- Spreads the pull of a central M12 bolt onto an aluminium wheel hub, and so keeps the hub on its axle.
- Datum: the hub's seat, at the bottom of a recess 56 across.
- The hub's bore is 40, and the axle ends 1 mm below the seat, so only the ring outside the bore bears, less a keyway 12 wide that opens through the seat and reaches 23.3 from the axis.
- Bolt: hexagon head 18 across flats, 7.5 high, tightened to about 25 kN.
- A cover closes the recess 22 above the seat.
- Damp gets in. The wheel comes off now and then.
- 96 a year.

This piece is a round plate, pushed in the middle and held at its rim. The bolt's head bears at about 7.75 mm radius and the hub at 23.5, so the bending across a diameter is 25,000 / π x 15.75 = 125 N m.

At 12 thick, with a 13 mm hole, the section has (54 - 13) x 12² / 6 = 984 mm³, and the stress is 127 MPa on average. It peaks at the edge of the hole, where the formulas for a ring plate give about 300 MPa; the steel yields at some 650. Half the thickness would make it four times that, some 510 MPa on average and 1,200 at the hole, which would yield. Together with the bolt's head, 12 fills 19.5 of the 22 available.

An outside diameter of 54 drops into the recess with 1 mm all round, and spreads the pull over some 905 mm² of aluminium, the keyway taken off: about 28 MPa. I part it off quenched and tempered 42CrMo4 bar, chamfer both rims by 0.5 so that either side may face the hub, and zinc plate it against the damp.

The model, in CadQuery:

```python
"""End washer."""

import cadquery as cq

END_WASHER_D, END_WASHER_T = 54, 12
CLEAR = {3: 3.4, 4: 4.5, 5: 5.5, 6: 6.6, 8: 9, 10: 11, 12: 13}
EDGE = 0.5  # lead-in chamfers

result = (
    cq.Workplane("XY")
    .circle(END_WASHER_D / 2)
    .extrude(END_WASHER_T)
    .edges("%CIRCLE")
    .chamfer(EDGE)
    .faces(">Z")
    .workplane()
    .hole(CLEAR[12])
)
```
